- Surrounds a glass receiver on a weighing pan, keeps draughts and hands off the pan, and leads spills into a trough below.
- Datum: the well's axis and the top of the 1.5 mm deck plate that carries it. The plate has a 101 mm hole.
- Three M3 screws come up through the plate on a 55 mm radius, at 30, 150 and 270 degrees.
- Receiver: 84 mm across, lifted out upward; its mouth is 50.5 mm above datum and must stay easy to grip.
- Pan: 82 mm across, from 67.5 to 58.5 mm below datum. Nothing may touch it.
- Trough: floor 77.5 mm below datum, rim 63.5 mm below, 114 mm wide inside.
- Neighbouring wells stand at 138 mm pitch.
- Wet, wiped daily. 600 a year.

Nothing may touch the pan, so the bore comes first: 94 mm gives 6 mm of air round the pan and 5 mm round the receiver.

The well is turned from acetal tube in two chuckings. Acetal does not rust and machines cleanly, and a round part needs no mould.

Below the plate a 100 mm skirt drops through the 101 mm hole. It is 3 mm thick and ends 73.5 mm down. That is 10 mm below the trough's rim, so spills land inside, and 4 mm above its floor, so water can run away beneath.

Above the plate the body widens to 120 mm. This shoulder covers the hole and gives the screws a 13 mm wall. Their holes are drilled 13 mm deep and tapped for 10, leaving 10 mm of solid material above them. The top stands 23 mm high, well below the receiver's mouth. Its edges are rounded by 1 mm, and the bore has a small lead-in at the foot.

The model, in CadQuery:

```python
"""Well."""

import math
import cadquery as cq

DECK_Z = 121
DRIP_T = 1.5
DRIP_Z = DECK_Z + 1
WELL_D, WELL_BORE, WELL_TOP = 120, 94, 146.5
WELL_SKIRT = 100
WELL_FOOT = 50
WELL_LEAD_IN = 1
WELL_Z = DRIP_Z + DRIP_T
WELL_SCREWS = [(55 * math.cos(math.radians(a)), 55 * math.sin(math.radians(a))) for a in (30, 150, 270)]
WELL_TAP_DEPTH, WELL_DRILL_DEPTH = 10, 13


def bore(points, d, depth):
    """Holes that go up from z = 0."""
    return cq.Workplane("XY").pushPoints(points).circle(d / 2).extrude(depth)


top, foot, r = WELL_TOP - WELL_Z, WELL_FOOT - WELL_Z, WELL_BORE / 2
well = (
    cq.Workplane("XZ")
    .polyline([
        (r, foot + WELL_LEAD_IN),
        (r + WELL_LEAD_IN, foot),
        (WELL_SKIRT / 2 - 0.5, foot),
        (WELL_SKIRT / 2, foot + 0.5),
        (WELL_SKIRT / 2, 0),
        (WELL_D / 2, 0),
        (WELL_D / 2, top),
        (r, top),
    ])
    .close()
    .revolve(360, (0, 0, 0), (0, 1, 0))
    .faces(">Z")
    .edges()
    .fillet(1)
    .cut(bore(WELL_SCREWS, 3, WELL_TAP_DEPTH))
    .cut(bore(WELL_SCREWS, 2.5, WELL_DRILL_DEPTH))
)

result = well
```
